- Closes the top of a small electronics box at the rear of a bench robot. It comes off for work on the plugs inside.
- The box's rim is 80 x 145 mm outside, with corners of radius 8. Ledges along the long sides leave an opening 59 wide.
- The ledges have 2.55 mm pilot holes, 8 deep, for thread-forming M3 screws, at x = ±34 and y = 0 and ±65.5 from the rim's centre.
- Somebody will lean a hand on it: take 50 N in the middle.
- Indoors and dry; 150 a year.

The hand load settles the thickness. Over the 59 mm opening, 50 N gives 50 x 59 / 4 = 740 N mm. If a strip 60 wide carries it, a 4 mm plate sees 740 / 160 = 4.6 MPa, which PLA stands easily.

At 150 a year a printed lid needs no tool. It prints flat on its underside, without support, and that smooth face lies on the rim. The outline follows the rim exactly, and the upper edge is rounded by 3 because hands touch it.

Six 3.4 mm clearance holes match the pilots. An M3 x 10 pan-head screw passes 4 mm of lid and forms 6 mm of thread, which stays clear of the pilot's end.

The model, in CadQuery:

```python
"""Box lid."""

import cadquery as cq

CLEARANCE = {2: 2.4, 3: 3.4, 4: 4.5, 6: 6.6}  # ISO 273 medium
BOX_DEPTH = 80
BOX_TOP_HALF = 72.5
BOX_CORNER = 8
LID = 4
LID_SCREWS = [(x, y) for x in (-34, 34) for y in (-65.5, 0, 65.5)]


result = (
    cq.Workplane("XY")
    .box(BOX_DEPTH, 2 * BOX_TOP_HALF, LID, centered=(True, True, False))
    .edges("|Z")
    .fillet(BOX_CORNER)
    .faces(">Z")
    .edges()
    .fillet(3)
    .faces(">Z")
    .workplane(origin=(0, 0, LID))
    .pushPoints(LID_SCREWS)
    .hole(CLEARANCE[3])
)
```
